A robot thumb carries its own drive, and this is its skeleton. Datum: the root pivot; heights run to the tip, + is the pad side.
- Root: 2 mm pin, 14.5 mm grip, round a bracket 11.5 wide.
- Tip pivot: height 64.6, +10.7; the tip's fork is 8.0 wide.
- Motor 10 x 37.5 mm at +9.0. Rod, 8 mm, at -1.0, above an 8 x 3.5 thrust bearing and a flanged 4.5 mm bush.
- Gear plate against height 14.8, on two M1.6 screws at +3.8, 3.8 either side of centre; 11 mm gears below it.
- Rod's guide dowel, 2 mm: height 45.3, +2.55.
- Moving stays pass outside, 12.5 apart.
- M1.6 housing screws in both flanks: height 48.7, +4.7.
- M1.6 lead clamp: height 18.7, +15.7, 4.5 off centre.
- The rod pushes with 136 N. A rubber boot and a lead lie close to the gears and must not be caught.
- 1,200 a year.

Two long parallel bores must line up with two pivots, and only 1,200 are needed, so I mill it from solid 6061-T6.

The body is 12 mm wide, which leaves 0.25 mm to each stay. The motor's seat and the rod's reamed bore lie 10 mm apart with about 1 mm of metal between them. Below the rod a 1.3 mm web takes the thrust and holds the bush. The pad side is left open along the motor, which keeps the thumb slim.

At the root, two cheeks of 1.45 mm straddle the bracket: 136 N gives 68 / (2 × 1.45) = 23 MPa at the pin. At the other end a 7.8 mm post fits the tip's fork.

A thin guard stands before the screw's gear, and a 0.8 mm skirt covers the pinion's pad side. The skirt's square corner takes the lead clamp.

The guard is 0.7 mm thick and runs round the gear to both cheeks, at least 0.3 mm clear of the teeth. A strip 3.6 mm wide before the 11 mm gear would leave about 3 mm open to each cheek, where a boot pressed in by 1.5 mm meets the teeth.

CAD program (build123d, mm):

```python
"""Thumb frame. Its pad side is open along the motor; the motor's plug goes through the skirt first.
The root pivot lies at y = -8.5, z = -74.5; +z runs to the tip, +y to the pad side."""

from collections import namedtuple
from build123d import *

X, Y, Z = Vector(1, 0, 0), Vector(0, 1, 0), Vector(0, 0, 1)
FAR = 150  # longer than any piece
PITCH = {1.6: 0.35, 2: 0.4, 2.5: 0.45, 3: 0.5, 4: 1, 10: 1}  # 4 x 1 is the lead screws' thread
LEAD_IN = 0.3
FRAME_CLAMP = (4.5, -55.8)
FORK_PIN = (-9.5, -12)
OVER_TRAVEL = 0.4
THUMB_STROKE = (-8.9, 2.6)
PIN_D = 2
PIN_TIGHT = 0.02
MOTOR_D = 10
GEARHEAD_L = 11
CAN_L = 24
ENCODER_L = 2.5
MOTOR_L = GEARHEAD_L + CAN_L + ENCODER_L
MODULE = 0.5
TEETH = 20
ROD_Y = FORK_PIN[0]
MOTOR_Y = ROD_Y + MODULE * TEETH
ROD_D = 8
ROD_DEEP = 5
GUIDE_Z, GUIDE_PLAY = -31.4, 0.05  # a dowel across the guide lies on the rod's flat
WEB_T = 1.3
WEB_BORE = 4.5
HOUSING_W = 12
NOSE_Y = -14.5
HOUSING_BOTTOM = -61.3
STEP_Y = -5.1
PLATE_SCREW = (3.8, -4.7)
ROOT_PIN = (-8.5, -74.5)
TIP_PIN = (2.2, -9.9)
THUMB_GRIP = 14.5
THUMB_POST_W = 7.8
THUMB_EYE_R = 2.9
FRAME_NOSE, FRAME_PAD, FRAME_TOP, FRAME_WAIST, FRAME_CHAMFER, FORK_GAP, THUMB_LIFT = -14.3, 3.5, -23, -44, 3, 11.6, 1.6
FRAME_BOTTOM = HOUSING_BOTTOM + THUMB_LIFT
FRAME_ROOF = FRAME_BOTTOM + MOTOR_L + 2.5
GUARD_Y, GUARD_T, GUARD_END, GUARD_R = -16, 0.7, -65.5, 5
SKIRT_R, SKIRT_T, SKIRT_TOP = 6.7, 0.8, -53  # round the pinion
THUMB_SCREW = (-3.8, -25.8)
ROOT_R = 3.2
FRONT = Plane((0, 0, 0), X, -Y)  # sketches in x and z
ON_FRAME = Plane((FRAME_CLAMP[0], MOTOR_Y + SKIRT_R, FRAME_CLAMP[1]), -X, Y).location


def spot(frame, x, y, z):
    return (frame * Pos(x, y, z)).position


def way(frame, direction):
    return spot(frame, *direction) - frame.position


def outline(*corners):
    """A face through corners (a, b) or (a, b, radius)."""
    with BuildSketch() as sketch:
        Polygon(*[c[:2] for c in corners], align=None)
        for c in corners:
            if len(c) > 2:
                fillet(sketch.vertices().sort_by_distance(c[:2])[0], c[2])
    return sketch.sketch


def both_sides(half):
    """These corners and their mirror images."""
    return [*half, *[(-c[0], *c[1:]) for c in half[::-1]]]


def merged(*faces):
    with BuildSketch() as sketch:
        for face in faces:
            add(face)
    return sketch.sketch


def disc(at, r):
    return Sketch([Face(Wire.make_circle(r, Plane(tuple(at))))])


def block(x, y, z):
    return Solid.make_box(x[1] - x[0], y[1] - y[0], z[1] - z[0], Plane((x[0], y[0], z[0])))


def across(face, width, draft=0):
    """A side view (y, z), drawn out evenly along x."""
    with BuildPart() as part:
        extrude(Plane.YZ * face, amount=width / 2, both=True, taper=draft)
    return part.part


def turned(*profile):
    """A solid about z from its half section (radius, z)."""
    with BuildPart() as part:
        revolve(FRONT * outline(*profile), Axis.Z)
    return part.part


Bore = namedtuple("Bore", "at along d depth sink thread thread_depth reamed flat", defaults=(0, 0, 0, False, False))


def tapped(at, along, m, depth, sink=0):
    return Bore(Vector(at), along, round(m - PITCH[m], 2), round(depth + 2 * PITCH[m], 2), sink, m, depth)


def pivot(at, width, d=PIN_D, side=1):
    """A reamed pin hole along x, with a lead-in on the side that its pin comes from."""
    return Bore(Vector(side * width / 2, *at), -side * X, d, width + 1, round(d, 1) + 2 * LEAD_IN, reamed=True)


def clamp_hole(at):
    return tapped(at.position, way(at, -Z), 1.6, 3.4)


def drilled(bores):
    """The room of these holes, with their countersinks, threads and drill points."""
    rooms = []
    for b in bores:
        mouth = b.thread or b.d
        wall = [(b.sink / 2, 0.5), (b.sink / 2, 0), (mouth / 2, (mouth - b.sink) / 2)] if b.sink else [(mouth / 2, 0.5)]
        wall += [(mouth / 2, -b.thread_depth), (b.d / 2, -b.thread_depth)] if b.thread else []
        room = turned((0, 0.5), *wall, (b.d / 2, -b.depth), (0, -b.depth - (0 if b.flat else 0.3 * b.d)))
        rooms.append(Plane(b.at, z_dir=-b.along).location * room)
    return rooms


def cut(*rooms):
    for room in rooms:
        add(room, mode=Mode.SUBTRACT)


def keep(room):
    add(room, mode=Mode.INTERSECT)


GUIDE_Y = ROD_Y + ROD_DEEP / 2 + PIN_D / 2 + GUIDE_PLAY
THUMB_GUIDE_RISE = THUMB_STROKE[1] - OVER_TRAVEL


def guide_hole(rise=0):
    return pivot((GUIDE_Y, GUIDE_Z + rise), HOUSING_W, PIN_D - PIN_TIGHT)


def guide_bore(top, floor):
    return Bore(Vector(0, ROD_Y, top), -Z, ROD_D, top - floor, ROD_D + 2 * LEAD_IN, reamed=True, flat=True)


def web_bore(top):
    return Bore(Vector(0, ROD_Y, top), -Z, WEB_BORE, WEB_T + 1, reamed=True, flat=True)


def motor_bores(bottom):
    """The motor's seat and the gear plate's threads."""
    return [Bore(Vector(0, MOTOR_Y, bottom), Z, MOTOR_D + 0.05, MOTOR_L + 0.5, MOTOR_D + 2 * LEAD_IN, flat=True), *(tapped((x, y, bottom), Z, 1.6, 3.2) for x, y in both_sides([PLATE_SCREW]))]


def frame_holes():
    return [*motor_bores(FRAME_BOTTOM), guide_hole(THUMB_GUIDE_RISE), pivot(TIP_PIN, THUMB_POST_W), pivot(ROOT_PIN, THUMB_GRIP, side=-1), clamp_hole(ON_FRAME),
            *(tapped((side * HOUSING_W / 2, *THUMB_SCREW), -side * X, 1.6, 3) for side in (-1, 1))]


def frame_bores():
    """The rod pushes toward the tip, so its thrust bearing lies above the web, and its bush's flange below."""
    return [guide_bore(FRAME_TOP, FRAME_BOTTOM + WEB_T), web_bore(FRAME_BOTTOM + WEB_T)]


def gear_guard():
    """It keeps the bellows off the screw's gear, and runs round it from cheek to cheek; its front slopes out from the nose."""
    half = FORK_GAP / 2 + GUARD_T
    with BuildPart() as guard:
        extrude(Plane.XY.offset(GUARD_END) * outline(*both_sides([(half, GUARD_Y, GUARD_R + GUARD_T), (half, 10)])), amount=FAR, dir=Z)
        top, low = FRAME_WAIST - 6, 2 * FRAME_BOTTOM - FRAME_WAIST + 6  # the slope reaches GUARD_Y at the frame's bottom
        keep(across(outline((NOSE_Y + 1.5, top), (NOSE_Y, top), (2 * GUARD_Y - NOSE_Y, low), (NOSE_Y + 1.5, low)), HOUSING_W))
    return guard.part


def pinion_skirt():
    """It keeps the bellows and the lead off the pinion; its square corner takes the lead's clamp."""
    with BuildPart() as skirt:
        extrude(Plane.XY.offset(GUARD_END) * disc((0, MOTOR_Y), SKIRT_R), amount=SKIRT_TOP - GUARD_END)
        extrude(Plane.XY.offset(GUARD_END) * disc((0, MOTOR_Y), SKIRT_R - SKIRT_T), amount=FRAME_BOTTOM - GUARD_END, mode=Mode.SUBTRACT)
        add(block((0, HOUSING_W / 2), (0, MOTOR_Y + SKIRT_R), (FRAME_BOTTOM, SKIRT_TOP)))
        keep(block((-FAR, FAR), (FRAME_PAD, FAR), (-FAR, FAR)))
    return skirt.part


root, cheek, x = ROOT_PIN, FRAME_BOTTOM + 5, HOUSING_W / 2
with BuildPart() as frame:
    add(across(outline((NOSE_Y, FRAME_BOTTOM), (FRAME_PAD, FRAME_BOTTOM), (FRAME_PAD, FRAME_ROOF), (STEP_Y, FRAME_ROOF), (STEP_Y, FRAME_TOP), (FRAME_NOSE, FRAME_TOP),
                       (FRAME_NOSE, FRAME_WAIST), (NOSE_Y, FRAME_WAIST - 6)), HOUSING_W))
    for side in (-1, 1):  # chamfers clear the housing
        corner = outline((side * (x - FRAME_CHAMFER - 1), FRAME_NOSE - 1), (side * (x + 1), FRAME_NOSE - 1), (side * (x + 1), FRAME_NOSE + FRAME_CHAMFER + 1))
        extrude(Plane.XY.offset(FRAME_WAIST) * corner, amount=FAR, dir=Z, mode=Mode.SUBTRACT)
    add(across(merged(disc(TIP_PIN, THUMB_EYE_R - 0.3), outline((-3, FRAME_ROOF - 1), (FRAME_PAD, FRAME_ROOF - 1), (TIP_PIN[0] + 2.4, TIP_PIN[1] - 1), (TIP_PIN[0] - 2.4, TIP_PIN[1] + 0.8))), THUMB_POST_W))
    cheeks = merged(disc(root, ROOT_R), outline((NOSE_Y + 0.5, cheek), (-7.3, cheek), (root[0] + ROOT_R, root[1]), (root[0] - ROOT_R + 0.1, root[1] - 0.6), (NOSE_Y + 0.5, FRAME_BOTTOM - 1)))
    add(across(cheeks, THUMB_GRIP))
    add(gear_guard())  # the room for the gear, cut next, leaves it GUARD_T thick
    extrude(Plane.XY.offset(FRAME_BOTTOM) * outline(*both_sides([(FORK_GAP / 2, GUARD_Y + GUARD_T, GUARD_R), (FORK_GAP / 2, 10)])), amount=FAR, dir=-Z, mode=Mode.SUBTRACT)
    cut(block((-FORK_GAP / 2, FORK_GAP / 2), (-FAR, FAR), (-FAR, GUARD_END)))
    add(pinion_skirt())
    cut(*drilled(frame_bores() + frame_holes()))

result = frame.part
```
